Under the front rim of a mower's hood, this piece clamps two 1 mm cloth skirts against a 4 mm plastic flange, 100 a year. From the middle M5 screw, the others lie 124, 249 and 375 mm to each side and 13, 27 and 41 mm back; the screw line then turns a 70 mm radius corner and ends 49.5 mm past the corner point. A safety edge with a channel for a 9 mm stack grips the rim all along, 8 mm outside the screw line. A snagged skirt may pull down with 100 N between two screws, in wet grass.

Flange and cloth make 6 mm and the channel wants 9, so the strip is 3 mm thick. Its outer edge follows the rim, 8 mm outside the screws, so that the safety edge has metal behind it everywhere. Inside it reaches 7.5 mm, which covers the nuts.

With 100 N halfway along the 126 mm between screws, the bending moment is 3.15 N m. On a section 15.5 by 3 that is 135 MPa, and 5052-H32 yields near 190. It also stands the wet without a coating.

The strip is flat and curves only in its own plane, so it is laser cut in one piece with seven 5.5 mm holes. Each end runs about 100 mm past the last screw, round the corner, where the safety edge's channel holds the stack together.

The part in CadQuery (millimetres):

```python
"""Front strip, the way up it is fitted: the middle screw is at (0, -542), the front is -y, and z runs up from the lower face."""

import math
import cadquery as cq

RIM = ((0, -543, 150), (436, -494, 70), (554, -176, 110))  # the screw line: x, y, corner radius
RIM_SCREWS = (125, 251, 377)  # along its front side
RIM_OUT = 8
STRIP_W = 15
STRIP_T = 3
STRIP_JOINT = 50
CLEAR = {3: 3.4, 4: 4.5, 5: 5.5, 6: 6.6, 8: 9, 10: 10.5}
SIDES = (1, -1)


def both(half):
    """The corners of one half and their mirror images about x = 0."""
    return [*half, *[(-c[0], *c[1:]) for c in reversed(half) if c[0]]]


def heading(side):
    """The direction of one side of the rim, in radians from +x."""
    (x0, y0, _), (x1, y1, _) = RIM[side:side + 2]
    return math.atan2(y1 - y0, x1 - x0)


def on_rim(side, along, out=0, hand=1):
    """A place so far along one side of the rim, and so far outside the screw line."""
    x, y, _ = RIM[side]
    c, s = math.cos(heading(side)), math.sin(heading(side))
    return (hand * (x + c * along + s * out), y + s * along - c * out)


APEX_SCREW = (0, RIM[0][1] + 1)
FRONT_SCREWS = [APEX_SCREW, *[on_rim(0, s, hand=h) for h in SIDES for s in RIM_SCREWS]]


def strip_edge(out):
    """Half of one long edge, from the apex to the joint: x, y, corner radius."""
    turn = heading(1) - heading(0)
    return [
        (0, RIM[0][1] - out / math.cos(heading(0)), RIM[0][2] + out),
        (*on_rim(1, -out * math.tan(turn / 2), out), RIM[1][2] + out),
        (*on_rim(1, STRIP_JOINT - 0.5, out), 0),
    ]


corners = both([*strip_edge(RIM_OUT), *reversed(strip_edge(-STRIP_W / 2))])

strip = cq.Workplane("XY").polyline([(x, y) for x, y, r in corners]).close().extrude(STRIP_T)

for x, y, r in corners:
    if r:
        strip = strip.edges("|Z").edges(cq.selectors.NearestToPointSelector((x, y, STRIP_T / 2))).fillet(r)

holes = cq.Workplane("XY").pushPoints(FRONT_SCREWS).circle(CLEAR[5] / 2).extrude(STRIP_T)

result = strip.cut(holes)
```
